Between winding and iron of a 320 V motor we need insulation in each of the twelve slots, so 24,000 pieces a year.

A slot lies between two teeth 3 mm wide whose axes are 30 degrees apart. Its inner and outer sides lie 14.1 and 19.7 mm from the motor's axis, measured along the teeth; its corners have 0.5 mm radii, save one of the two at the tooth tips, which is sharp. It is 40 mm long and opens to the bore through a mouth 1.8 mm wide, through which a needle lays the wire. At each end the wire turns over a plastic saddle that stands 2.5 mm above the iron. The winding may reach 140 °C and is impregnated with resin later. Every tenth of a millimetre you use is lost to copper.

Thin film takes the least room from the copper. I use 0.2 mm polyester film faced with aramid paper, rated class F, cut flat by laser and folded hot over a form of the slot's shape. No mould is needed, and a change of slot changes only the form and the cutting file.

The liner follows the whole slot, including the back of both tooth tips, where a slack turn could otherwise touch iron. Its opening is 1.6 mm against the iron's 1.8, so film stands 0.1 mm proud of each steel edge as the wire passes.

It is 43 mm long. The 1.5 mm that stands out at each end lengthens the surface path from wire to iron, and stays below the 2.5 mm saddle over which the wire turns.

The part in build123d (millimetres):

```python
"""Slot liner."""

from math import cos, radians
from build123d import *

SHEET_T = 0.5
SHEETS = 80
TEETH = 12
STACK_L = SHEETS * SHEET_T
TOOTH_PITCH = 360 / TEETH
TOOTH_W = 3
SHOE_AT = 14.1
YOKE_AT = 19.7
SLOT_R = 0.5
LINER_T, LINER_MOUTH, LINER_OVER = 0.2, 1.6, 1.5  # it covers the tooth tips, and stands out of the stack for creepage


def slot_corners(inset=0):
    """Corners of the winding space between two teeth, centred on x."""
    flank = TOOTH_W / 2 + inset
    shoe, yoke, half = SHOE_AT + inset, YOKE_AT - inset, TOOTH_PITCH / 2
    side = [Vector(along, flank).rotate(Axis.Z, -half) for along in (shoe, yoke)]
    return [(shoe / cos(radians(half)), 0), *[(p.X, p.Y) for p in side],
            (yoke / cos(radians(half)), 0), *[(p.X, -p.Y) for p in side[::-1]]]


def slot_outline(inset=0):
    with BuildSketch() as slot:
        Polygon(*slot_corners(inset), align=None)
        fillet(slot.vertices().sort_by(Axis.X)[1:], SLOT_R - inset)
    return slot.sketch


outside, inside = slot_outline(), slot_outline(LINER_T)
with BuildPart() as liner:
    with BuildSketch():
        add(outside)
        add(inside, mode=Mode.SUBTRACT)
        with Locations((SHOE_AT, 0)):
            Rectangle(TOOTH_W, LINER_MOUTH, mode=Mode.SUBTRACT)
    extrude(amount=STACK_L + 2 * LINER_OVER)

result = liner.part
```
